A removable tube block, 47 x 71, gets its heat from this part, which stays in the machine. Origin: centre of the face under the block, x forwards, mm.

From above, two M3 screws at (-8, -21) and (8, 21) reach 4.5 below that face. Liquid gets in there, so nothing may leak through. A rubber seal runs round the block on a ring 48 x 72 inside and 2 wide. Four spacers on a 61 x 70 grid, 6 in diameter, take 2.9 tapping screws from below.

Underneath go a foil heater, 44 x 68, 40 W, and a thermal fuse held by an M3 screw at (29, -4). A 3 x 20 temperature probe must read close to the block. Screws with 5.5 heads at (±12, ±45) are driven upwards past your edge.

Expect 110 °C at the heater and 100 N on a corner tube, up to 58 N on one spacer. 3,000 a year.

The plate has to spread 40 W evenly under the block, so it is aluminium 6061, laser cut from sheet and faced to 7.8 mm for a flat contact. Drilling, tapping and anodising follow.

The thickness comes from the block's threads. They are blind, tapped 5.3 mm deep, and the drill's point ends 6.9 mm down. That leaves 0.9 mm of metal over the heater, so no liquid gets through and the foil lies on an unbroken face.

The probe's bore, 3.1 mm, enters the front edge at mid-thickness and runs 21 mm in, which is 9.5 mm past the block's edge, with 2.3 mm of metal above and below it.

The plan is 70 x 80 mm. That takes in the seal and the four 3.5 mm holes, yet stops 2.2 mm short of the screw heads that are driven past it. The fuse's M3 thread goes right through, since it lies outside the seal's ring.

The part in CadQuery (millimetres):

```python
"""Heating plate. The face under the block lies at z = 0"""

from math import radians, tan
import cadquery as cq

BLOCK_SCREWS = [(-8, -21), (8, 21)]
PITCH = 0.5
PLATE_L, PLATE_W, PLATE_R, PLATE_T, PLATE_THREAD = 70, 80, 4.5, 7.8, 3
PLATE_GRID = (61, 70, 2, 2)
PLATE_CLEAR = 3.5
PLATE_TAPPED, PLATE_DRILLED = 5.3, 6.1
SENSOR_Y = -10
SENSOR_BORE = 3.1
SENSOR_DEPTH = 21
CLIP_AT = (29, -4)


def point_of(diameter):
    """Length of a 118 degree drill's point."""
    return diameter / 2 / tan(radians(59))


def drilled(diameter, depth):
    """A blind hole down from z = 0, with the drill's point."""
    return (
        cq.Workplane("XZ")
        .polyline([(0, 0), (0, -depth - point_of(diameter)), (diameter / 2, -depth), (diameter / 2, 0)])
        .close()
        .revolve(360, (0, 0), (0, 1))
    )


plate = (
    cq.Workplane("XY")
    .rect(PLATE_L, PLATE_W)
    .extrude(-PLATE_T)
    .edges("|Z")
    .fillet(PLATE_R)
    .faces(">Z")
    .workplane(origin=(0, 0, 0))
    .rarray(*PLATE_GRID)
    .hole(PLATE_CLEAR)
    .pushPoints([CLIP_AT])
    .hole(PLATE_THREAD)
    # The block's threads are blind, so that the heater lies on whole metal
    .pushPoints(BLOCK_SCREWS)
    .hole(PLATE_THREAD, PLATE_TAPPED)
)
for x, y in BLOCK_SCREWS:
    plate = plate.cut(drilled(PLATE_THREAD - PITCH, PLATE_DRILLED).translate((x, y, 0)))

sensor = (
    drilled(SENSOR_BORE, SENSOR_DEPTH)
    .rotate((0, 0, 0), (0, 1, 0), 90)
    .translate((PLATE_L / 2, SENSOR_Y, -PLATE_T / 2))
)

result = plate.cut(sensor)
```
